- One sits in each end of a fixed steel tube in the base of a robot arm. A bundle of motor leads, 34 mm thick, runs through the tube and twists up to 165° either way.
- Seat, measured from the tube's end face: 40 mm bore, 12.5 mm deep. Beyond it the tube's bore is 38 mm.
- At the lower end, four screw heads of 7 mm stand on a 60 mm circle, which leaves 53 mm between them.
- At the upper end, a turning casting lies 3 mm short of the end face, and a cable clip begins 13.5 mm beyond it.
- The leads must not chafe on any edge. Some welding dust and water get in.
- Both ends take the same piece: 600 a year.

The leads rub here on every turn of the robot, so I want a slippery plastic with no sharp edge. Acetal does that and turns cleanly from tube, with no mould to pay for at 600 a year.

The bore is 36 mm. That leaves 1 mm round the bundle, and stands 1 mm inside the tube's own bore, so the leads touch acetal before steel. The spigot is 40.1 mm for a press fit in the 40 mm seat, and 12 mm long, so the collar seats before the spigot bottoms.

The collar is 52 mm across, which clears the screw heads by 0.5 mm, and 8 mm high, which stays 5.5 mm below the clip. Through that height the mouth opens in three steepening cones from 36 to 46 mm, so that a lead leaving at an angle bends over a flare.

The part in build123d (millimetres):

```python
"""Sleeve bush."""

import math
from build123d import *

LEAD = 0.5  # chamfer on both edges of the spigot's end, and on the collar's outer edge at the mouth
BUSH_D, BUSH_BORE, BUSH_LENGTH, BUSH_COLLAR = 40, 36, 12, (52, 8)  # bell mouths at both ends of the sleeve


def outline(points, plane=Plane.XY):
    """A polygon; a third number rounds that corner."""
    with BuildSketch(plane) as shape:
        with BuildLine():
            Polyline(*[p[:2] for p in points], close=True)
        make_face()
        for p in points:
            if len(p) > 2 and p[2]:
                fillet(shape.vertices().sort_by_distance((p[0], p[1], 0))[0], p[2])
    return shape.sketch


def turn(profile, plane=Plane.XY, mode=Mode.ADD):
    """Revolves (radius, height) points about the plane's normal."""
    section = Plane(plane.origin, x_dir=plane.x_dir, z_dir=-plane.y_dir)
    revolve(outline(profile, section), axis=Axis(plane.origin, plane.z_dir), mode=mode)


def section(points):
    out = []
    for before, p, after in zip([points[-1], *points], points, [*points[1:], points[0]]):
        if len(p) == 2:
            out.append(p)
            continue
        for q in (before, after):
            share = p[2] / math.dist(p[:2], q[:2])
            out.append((p[0] + (q[0] - p[0]) * share, p[1] + (q[1] - p[1]) * share))
    return out


def bush_section():
    (collar, high), r, bore = BUSH_COLLAR, BUSH_D / 2 + 0.05, BUSH_BORE / 2
    return section([(bore, -BUSH_LENGTH, LEAD), (r, -BUSH_LENGTH, LEAD), (r, 0), (collar / 2, 0), (collar / 2, high, LEAD), (bore + 5, high), (bore + 2, high - 2), (bore + 0.5, high - 5), (bore, 0)])


with BuildPart() as bush:
    turn(bush_section())

result = bush.part
```
